We need the piece that grips the lead where it leaves a wall plug. There is no room for a clamp with screws. It must hold a 100 N pull and keep the lead from twisting, and it must also press the rubber seal in front of it. Quantity: 20,000 a year.

All sizes in mm, z outward from the seal's seat in the plug's neck:
- Lead: soft plastic jacket, 14 across, pushed through by hand before tightening.
- Seal: 22 across, 6 long, to end up 5.2 long.
- Neck: bore 22.1 at the seat, 22.5 at its end, z = 17. Six grooves, 5.2 wide, reach 12.4 from the axis. Their floors are at z = 5.2.
- Nut: screws over the neck. Once tight, its inner cone narrows from 20 at z = 24 to 17 at z = 27.

The plug is used in rain from -25 to +40 °C.

A ring with six fingers does both jobs. The ring, 21.8 mm across and 5 mm long, presses the seal. Its six lugs land on the groove floors at z = 5.2, which stops the squeeze and keeps the collet from turning with the nut.

The fingers end in a cone that matches the nut's. Inside, the bore narrows in two sharp steps to 13.2 and 12.4 mm, so the teeth sink 0.4 and 0.8 mm into the jacket. The steps face against the pull. A pull draws the fingers further into the cone, and they bite harder.

The lead has to pass first, and spreads each finger by 0.8 mm about 15 mm from its root. With 1.8 mm from the neutral line to the farthest fibre, the strain is 3 × 1.8 × 0.8 / 15² = 1.9%. Unfilled PA6 takes that, so I use no glass fibre.

It is moulded in one shot. Blades in the mould form the 1.4 mm slits.

The part in build123d (millimetres):

```python
"""Collet. The lead spreads its six fingers as it is threaded; the nut's cone drives their teeth back into the jacket.
The seal's seat, z = 0 in the brief, is at z = 110 here."""

from build123d import *

DRAFT = 0.7  # of the lugs, in degrees
SUPPLY_D = 14
SEAL_D, SEAL_L, SEAL_SQUEEZE = 22, 6, 0.8
CLAMP_BITE = 1.6
BEAD_Z = 107
NUT_Z = 111
NUT_L = 27


def turned(*points):
    """A solid of revolution about z, from (diameter, z) points."""
    with BuildPart() as part:
        with BuildSketch(Plane.XZ):
            Polygon(*[(d / 2, z) for d, z in points], align=None)
        revolve(axis=Axis.Z)
    return part.part


COLLET_Z, COLLET_END, COLLET_RING = BEAD_Z + 3 + SEAL_L - SEAL_SQUEEZE, NUT_Z + NUT_L - 1, 5


def collet_lugs(play):
    """Six lugs on the collet, or their grooves in the plug's neck, whose floors stop the seal's squeeze."""
    with BuildSketch(Plane.XY.offset(COLLET_Z)) as lugs:
        with PolarLocations(SEAL_D / 2, 6):
            Rectangle(4, 5 + 2 * play)
        Circle(SEAL_D / 2 + 1.3 + play, mode=Mode.INTERSECT)
    return lugs.sketch


def collet_bore():
    """It narrows in two sharp steps, which face against a pull on the lead."""
    first, second = SUPPLY_D - CLAMP_BITE / 2, SUPPLY_D - CLAMP_BITE
    return turned((0, COLLET_Z), (SUPPLY_D + 3, COLLET_Z), (SUPPLY_D + 2.6, COLLET_END - 8), (SUPPLY_D + 0.2, COLLET_END - 5), (first + 0.1, COLLET_END - 5),
                  (first, COLLET_END - 3), (second + 0.1, COLLET_END - 3), (second, COLLET_END - 1), (0, COLLET_END - 1))


with BuildPart() as collet:
    add(turned((0, COLLET_Z), (SEAL_D - 0.2, COLLET_Z), (SEAL_D - 0.4, COLLET_Z + COLLET_RING), (20, COLLET_END - 3), (17, COLLET_END), (SUPPLY_D + 0.2, COLLET_END),
               (SUPPLY_D - CLAMP_BITE, COLLET_END - 1), (0, COLLET_END - 1)))
    extrude(collet_lugs(0), COLLET_RING, taper=DRAFT)
    add(collet_bore(), mode=Mode.SUBTRACT)
    with BuildSketch(Plane.XY.offset(COLLET_Z + COLLET_RING)):
        with PolarLocations(SUPPLY_D / 2 + 1, 6, start_angle=30):
            Rectangle(10, 1.4)
    extrude(amount=COLLET_END - COLLET_Z, taper=-1, mode=Mode.SUBTRACT)

result = collet.part
```
